A small cross conveyor and a jaw screw share one frame, and this is its front side plate. Datum: the top of the pan it stands on, y from the middle; the plate's outer face is given.

The conveyor's driven shaft is at y 250, z 105, and the jaw screw at y 0, z 41. Both are 12 mm and run in 6001 bearings, 28 x 8. The return pulley's M12 stud is at y -250, z 105, and must slide 7 mm in and 4 mm out. A belt bed bolts to the outer face with M5 at y -160, 0 and 160, z 115. A lid lies at z 125, with M4 at y ±200. The pan has M4 holes at y ±60 and ±225, 4.8 mm inside the outer face.

Leads cross at z 28 to 46, between y 100 and 190 on both sides. The bed brings 150 N, and the screw pushes inward with up to 460 N. 100 a year.

Two bearing bores have to keep their place relative to the foot, so I mill the plate from 9.5 mm 6061, which is also thick enough to tap M4 into its edges.

Both bearings go in from the outer face, into seats 8 mm deep and 0.02 mm tight. A lip of 1.5 mm stays behind each one. The screw's 460 N bears on that lip: 460 / (π × 28 × 1.5) = 3.5 MPa in shear, so no retaining ring is needed.

The return stud gets a slot 12.3 mm wide instead of a hole. Sliding it inward lets the endless belt go on, and sliding it outward tightens it.

Two openings, 125 x 66 mm with 14 mm corners, let the leads through and save weight. The plate runs 24 mm past both pulley axes, which keeps metal round the bearing and the slot.

CAD program (FreeCAD, mm):

```python
"""Cheek. Here the pan's top is at z = -116, so the brief's heights are 116 more than the program's; the outer face is at x = 174.5 and looks to +x."""

import FreeCAD as App
import Part
from FreeCAD import Vector

UP = Vector(0, 0, 1)
DOWN = Vector(0, 0, -1)
BACK = Vector(-1, 0, 0)
BOTH = (-1, 1)
SHEET = 3.04
PLATE_10 = 9.53
PITCH = {3: 0.5, 4: 0.7, 5: 0.8, 6: 1, 8: 1.25, 12: 1.75}
CORE = {3: 2.5, 4: 3.3, 5: 4.2, 6: 5, 8: 6.8, 12: 10.2}
SEAT_PRESS = 0.02
PAN_Z = -119.05
PAN_TOP = PAN_Z + SHEET
SHAFT_Z = -11
SHAFT_Y = 250
TAKE_UP = (7, 4)
CHEEK_X, CHEEK_FEET, BED_BOLTS, LID_BOLTS = 174.5, (-225, -60, 60, 225), (-160, 0, 160), (-200, 200)
CHEEK_TOP = SHAFT_Z + 20
BED_Z = SHAFT_Z + 10
CHEEK_MID = CHEEK_X - PLATE_10 / 2
MOTOR_Z = -75


def span(y0, y1, z0, z1, r):
    """A block as thick as the plate, with its four corners rounded."""
    corner = Vector(CHEEK_X - PLATE_10, min(y0, y1), min(z0, z1))
    block = Part.makeBox(PLATE_10, abs(y1 - y0), abs(z1 - z0), corner)
    edges = [e for e in block.Edges if abs(e.Vertexes[0].X - e.Vertexes[1].X) > 1]
    return block.makeFillet(r, edges)


def slot(y0, y1, z, width):
    """A slot through the plate, with its end centres at y0 and y1."""
    r = width / 2
    a, b = Vector(CHEEK_X, y0, z - r), Vector(CHEEK_X, y1, z - r)
    c, d = Vector(CHEEK_X, y1, z + r), Vector(CHEEK_X, y0, z + r)
    wire = Part.Wire([
        Part.LineSegment(a, b).toShape(),
        Part.Arc(b, Vector(CHEEK_X, y1 + r, z), c).toShape(),
        Part.LineSegment(c, d).toShape(),
        Part.Arc(d, Vector(CHEEK_X, y0 - r, z), a).toShape(),
    ])
    return Part.Face(wire).extrude(BACK * PLATE_10)


def drill(shape, points, way, d, depth):
    for point in points:
        shape = shape.cut(Part.makeCylinder(d / 2, depth, Vector(*point), way))
    return shape


def pierce(shape, points, d):
    return drill(shape, [(CHEEK_X, y, z) for y, z in points], BACK, d, PLATE_10)


def blind(shape, points, way, d, depth, core, more):
    """A tapped or reamed hole, with the drilled hole that goes on under it and ends in the drill's point."""
    for point in points:
        start = Vector(*point)
        hole = Part.makeCylinder(d / 2, depth, start, way)
        under = Part.makeCylinder(core / 2, more, start + way * depth, way)
        tip = Part.makeCone(core / 2, 0, 0.3 * core, start + way * (depth + more), way)
        shape = shape.cut(hole.fuse(under).fuse(tip))
    return shape


def tap(shape, points, way, d, depth):
    return blind(shape, points, way, d, depth, CORE[d], 2.5 * PITCH[d])


def cheek_bearings():
    return [(SHAFT_Y, SHAFT_Z), (0, MOTOR_Z)]


cheek = span(-SHAFT_Y - 24, SHAFT_Y + 24, PAN_TOP, CHEEK_TOP, 4)
for side in BOTH:
    cheek = cheek.cut(span(side * 80, side * 205, -98, -32, 14))
cheek = pierce(cheek, cheek_bearings(), 24)
cheek = cheek.cut(slot(-SHAFT_Y - TAKE_UP[1], -SHAFT_Y + TAKE_UP[0], SHAFT_Z, 12.3))
cheek = pierce(cheek, [(y, BED_Z) for y in BED_BOLTS], 5)
cheek = drill(cheek, [(CHEEK_X, y, z) for y, z in cheek_bearings()], BACK, 28 - SEAT_PRESS, 8)  # for 6001
cheek = cheek.removeSplitter()
seat_edges = [
    e for e in cheek.Edges
    if isinstance(e.Curve, Part.Circle) and len(e.Vertexes) == 1
    and e.Curve.Radius > 13 and abs(e.CenterOfMass.x - CHEEK_X) < 0.01
]
cheek = cheek.makeChamfer(0.5, seat_edges)
cheek = tap(cheek, [(CHEEK_MID, y, PAN_TOP) for y in CHEEK_FEET], UP, 4, 11)
cheek = tap(cheek, [(CHEEK_MID, y, CHEEK_TOP) for y in LID_BOLTS], DOWN, 4, 10)

result = cheek.removeSplitter()
Part.show(result)
```
